This is the rotating body of a 165 mm wheel with the motor inside; 180 a year. All positions run outward from the tyre's middle.

- Solid tyre, bonded: bore 122 mm from −21.5 to 29.5, and 130 mm beyond that at both ends.
- Magnet ring: 116 mm outside, from −25 to 19. It runs about 0.5 mm from the stator.
- Inboard cover: spigot 116 mm, seated at −33.5, six M4 on a 61.3 mm radius.
- Outer bearing 6001: from 39 to 47.
- Fixed brake body: 93 mm across, ending at 46. Its disc, from 40 to 43.5, has a 34 mm square hole with 6 mm corners and must turn with the wheel.
- Plastic hub cap: bore 101.2 mm from 29.5, inner face at 50.6.

Peak drive torque is 20 N·m, brake torque 12 N·m, and the wheel bears up to 415 N. Expect rain and grit.

The 0.5 mm gap at the magnets rules the piece: magnet bore and bearing seat must share one axis. I turn it from 6061-T6 and bore both in one chucking. Aluminium also keeps the wheel light and leads heat out.

Tyre and magnets leave a 3 mm wall between 122 and 116 mm. Inboard it grows to a 130 mm flange, 12 mm long, which stops the tyre and gives the six M4 threads their metal. Around the brake the bore is 96 mm, 1.5 mm clear all round, inside a 2.5 mm wall that carries the cap.

The end wall is 3.5 mm thick. From it a boss reaches 8 mm inward, bored 0.01 mm under 28 mm for a light press on the bearing. That press alone doesn't hold: warmed by about 30 K, as motor and summer sun will do, the aluminium outgrows the steel ring by the whole 0.01 mm. The ring turns under the wheel's load, so it would then creep and wear its seat. So I also set it in medium-strength bearing retaining compound, on bare, degreased metal and clear of the bearing's seals. The bore stays at 27.99 mm, because the press centres the ring while the compound cures. Its outside is milled to a 34 mm square, so the same boss drives the brake disc without a key. At 12 N·m the flats see about 20 MPa.

The part in OpenSCAD (millimetres):

```openscad
// Wheel shell. Its square bearing boss drives the brake disc.

$fn = 96;

RIM_D = 122;
BEAD_D = 130;
RIM_IN = -33.5;
RIM_FLANGE = -21.5;
RIM_OUT = 29.5;
RIM_END = 50.5;
CAP_SEAT_D = 101;
ROTOR_D = 116;
STACK_OUT = 19;
BRAKE_D = 93;
BRAKE_SQUARE = 34;
OUTER_BEARING_AT = 39;
WHEEL_SCREW_R = 61.3;
SEAT_FIT = 0.01;  // bearing seats are this much under the ring's size; retaining compound holds the ring when warmth takes up the press
eps = 0.01;

BRAKE_ROOM_R = BRAKE_D / 2 + 1.5;
SHELL_FLOOR = OUTER_BEARING_AT + 8;

// (radius, z) corners
SHELL_OUTSIDE = [
    [BEAD_D / 2 - 0.3, RIM_IN],
    [BEAD_D / 2, RIM_IN + 0.3],
    [BEAD_D / 2, RIM_FLANGE - 0.5],
    [BEAD_D / 2 - 0.5, RIM_FLANGE],
    [RIM_D / 2, RIM_FLANGE],
    [RIM_D / 2, RIM_OUT - 1],
    [RIM_D / 2 - 1, RIM_OUT],
    [CAP_SEAT_D / 2, RIM_OUT],
    [CAP_SEAT_D / 2, RIM_END - 1.5],
    [CAP_SEAT_D / 2 - 1.5, RIM_END]
];
SHELL_BORE = [
    [ROTOR_D / 2 + 0.3, RIM_IN - eps],
    [ROTOR_D / 2 + 0.3, RIM_IN],
    [ROTOR_D / 2, RIM_IN + 0.3],
    [ROTOR_D / 2, STACK_OUT],
    [ROTOR_D / 2 - 1.5, STACK_OUT],
    [ROTOR_D / 2 - 1.5, RIM_OUT - 3.5],
    [BRAKE_ROOM_R, RIM_OUT - 3.5],
    [BRAKE_ROOM_R, SHELL_FLOOR]
];
BEARING_BORE = [
    [14.5, OUTER_BEARING_AT - eps],
    [14.5, OUTER_BEARING_AT],
    [14 - SEAT_FIT / 2, OUTER_BEARING_AT + 0.5],
    [14 - SEAT_FIT / 2, SHELL_FLOOR],
    [11.5, SHELL_FLOOR],
    [11.5, RIM_END + eps]
];

// Revolves (radius, z) corners about z, filled to the axis.
module turned(profile) {
    rotate_extrude($fn = 360)
        polygon(concat(
            [[0, profile[0][1]]],
            profile,
            [[0, profile[len(profile) - 1][1]]]
        ));
}

module brake_square() {
    offset(r = 6)
        square(BRAKE_SQUARE - 2 * 6, center = true);
}

difference() {
    turned(SHELL_OUTSIDE);

    // rotor and brake room, around the square bearing boss
    difference() {
        turned(SHELL_BORE);
        translate([0, 0, OUTER_BEARING_AT])
            linear_extrude(height = SHELL_FLOOR - OUTER_BEARING_AT + eps)
                brake_square();
    }

    turned(BEARING_BORE);

    // wheel screws
    for (k = [0:5])
        rotate([0, 0, 60 * k])
            translate([WHEEL_SCREW_R, 0, RIM_IN - eps])
                cylinder(d = 4, h = 9 + eps);
}
```
